- A TV, already screwed to its frame, is hung on the wall arm by this one piece.
- Datum: the rear face of the frame's back plate, which is 2.66 mm thick and has an 8.2 mm hole for it.
- On the arm is a 3.04 mm steel web with an open-topped notch, 10.4 mm wide with a round seat. Its mouth flares to 24 mm. The frame is laid against the web and lowered.
- The frame must be able to roll 3 degrees either way in the seat, for levelling.
- Loads: 400 N down, and about 260 N pulling the frame off forward; four times these in a proof test.
- 30,000 a year.

The piece is round, so that the frame can roll in its seat, and stepped, so cold heading suits it. The steel is C10C, low in carbon because the stud is welded in.

An 8 mm spigot, 4.5 mm long, goes through the plate and stands 1.8 mm out inside for the weld. The 10 mm shoulder bears on the plate and fits the notch with 0.4 mm to spare. It is 3.7 mm long, which leaves the web 0.66 mm of play.

The 18 mm head overlaps the notch on both sides and holds the frame against falling forward. The outer 1.5 mm of its underside is bevelled, to lead the web in as the frame comes down.

400 N at most 2.2 mm from the plate bends the spigot by 0.9 N m, or 17 MPa, so the proof load is no concern.

CAD program (CadQuery, mm):

```python
"""Hanger stud."""

import cadquery as cq

CHAMFER = 0.6
HANGER_D = 10
HANGER_L = 3.7
HANGER_HEAD = 18
HANGER_HEAD_H = 3
SPIGOT_D = 8
SPIGOT_L = 4.5


def hanger_profile():
    """The stud's spigot, and its shoulder and head, as (r, z). The bevel under the head leads the bracket's web in."""
    spigot, r, rim, top = SPIGOT_D / 2, HANGER_D / 2, HANGER_HEAD / 2, HANGER_L + HANGER_HEAD_H
    return ([(0, -SPIGOT_L), (spigot, -SPIGOT_L), (spigot, 0)],
            [(r, 0), (r, HANGER_L), (rim - 1.5, HANGER_L), (rim, HANGER_L + 1), (rim, top - CHAMFER), (rim - CHAMFER, top), (0, top)])


# Its shoulder stands on the back plate, and its spigot is welded inside
spigot, head = hanger_profile()
stud = (
    cq.Workplane("XZ")
    .polyline(spigot + head)
    .close()
    .revolve(360, (0, 0, 0), (0, 1, 0))
)

result = stud
```
